Design the cabinet-side base rail of an open 2,200 kg generator set for plant rooms; we need 300 a year. Measure x from the alternator end, heights from the floor, and outward from the centre line.

- Top: a 140 x 5 mm cap, underside 195 mm high.
- Cross members, 150 mm wide and 80 to 170 mm high, end 519 mm out at x = 520, 1,170 and 1,990 mm.
- Ends: 5 mm plates close the 2,700 mm skid. Their outer faces drop to 60 mm height, then slope to 10 mm height, 59 mm in, for door sills.
- Pad: M16 bolts 587 mm out, at x = 185, 1,250 and 2,515 mm.
- A drag hook needs a 56 mm opening near the alternator end.

Stay between 519 and 625 mm out. Slings lift at x = 726 and 2,141 mm. At twice the set's weight, this rail carries 21.6 kN.

The rail has to join cap, cross members and pad, and carry 21.6 kN between two slings. It is 6 mm S235, laser-cut and bent once into a web and a bottom flange.

The web stands against the cross members. The flange points outward to 620 mm, so the pad bolts are reached from the side. A rolled 200 mm channel has a 75 mm flange. It would end 594 mm out, and the 18 mm pad holes, which reach 596 mm, would break its edge.

With the whole load midway between the slings, bending is 21.6 x 1.415 / 4 = 7.6 kN m. Rail and cap together have a section modulus of about 150 cm3, so the stress is 51 MPa. Twisting remains to be tested.

Both lower corners are cut to the slope of the end plates, so that the skid can ride up a sill. If the rail ended square below the plates, a sill would catch on the last 10 mm. Both ends therefore have a bevel ground across the underside, 11 mm high and 13 mm long, so that it starts above the plates' lower edge and carries the slope down to the floor. The 56 mm towing hole is centred 54 mm above the floor, which keeps its edge 12 mm above the bend.

CAD program (FreeCAD, mm):

```python
"""Rail."""

import FreeCAD as App
import Part
from FreeCAD import Vector

BEND_R = {0.3: 0.3, 1: 1.5, 1.5: 2, 2: 2.5, 3: 4, 4: 5, 5: 6.5, 6: 8, 10: 15}  # inside radius by sheet thickness
SKID_L = 2700
SKID_H = 200
RAIL_T = 6
RAIL_FLANGE = 95
CAP_T = 5
END_T = 5
END_PROFILE = [(0, SKID_H), (0, 60), (59, 10)]
BEVEL_L, BEVEL_H = 13, 11  # ground across the underside, to carry the end plates' slope down to the floor
TOW_D, TOW_X, TOW_Z = 56, 107, 54
ANCHOR_X = (185, 1250, 2515)
X, Y, Z = Vector(1, 0, 0), Vector(0, 1, 0), Vector(0, 0, 1)


def beside(points, t):
    """The line that runs t to the left of points."""
    points = [Vector(*p) for p in points]
    left = [Z.cross(b - a).normalize() for a, b in zip(points, points[1:])]
    return [p + (m + n) * (t / (1 + m.dot(n)))
            for p, m, n in zip(points, [left[0]] + left, left + [left[-1]])]


def prism(points, way):
    return Part.Face(Part.makePolygon(points + points[:1])).extrude(way)


def make_rail():
    """Web and bottom flange: x from mid-length, y from the web's outer face (outward is -y), z from the floor."""
    half = SKID_L / 2
    _, knee, toe = beside(END_PROFILE, END_T)

    section = [(-RAIL_FLANGE, 0), (RAIL_T, 0), (RAIL_T, SKID_H - CAP_T),
               (0, SKID_H - CAP_T), (0, RAIL_T), (-RAIL_FLANGE, RAIL_T)]
    rail = prism([Vector(-half, y, z) for y, z in section], X * SKID_L)
    inner = [e for e in rail.Edges if e.CenterOfMass.distanceToPoint(Vector(0, 0, RAIL_T)) < 0.01]
    outer = [e for e in rail.Edges if e.CenterOfMass.distanceToPoint(Vector(0, RAIL_T, 0)) < 0.01]
    rail = rail.makeFillet(BEND_R[RAIL_T], inner)
    outer = [e for e in rail.Edges if e.CenterOfMass.distanceToPoint(Vector(0, RAIL_T, 0)) < 0.01]
    rail = rail.makeFillet(BEND_R[RAIL_T] + RAIL_T, outer)

    left = [(END_T - half, SKID_H), (knee.x - half, knee.y), (toe.x - half, toe.y),
            (toe.x - half, BEVEL_H), (toe.x + 2 * BEVEL_L - half, -BEVEL_H)]  # the bevel's line runs on below the floor
    side = left + [(-x, z) for x, z in left[::-1]]
    ends = prism([Vector(x, -RAIL_FLANGE - 1, z) for x, z in side], Y * (RAIL_FLANGE + RAIL_T + 2))
    knees = [e for e in ends.Edges
             if abs(abs(e.CenterOfMass.x) - (half - knee.x)) < 0.01 and abs(e.CenterOfMass.z - knee.y) < 0.01]
    rail = rail.common(ends.makeFillet(8, knees))

    holes = [Part.makeCylinder(TOW_D / 2, RAIL_T, Vector(TOW_X - half, 0, TOW_Z), Y)]
    holes += [Part.makeCylinder(18 / 2, RAIL_T, Vector(x - half, -62, 0), Z) for x in ANCHOR_X]
    return rail.cut(holes)


result = make_rail()
Part.show(result)
```
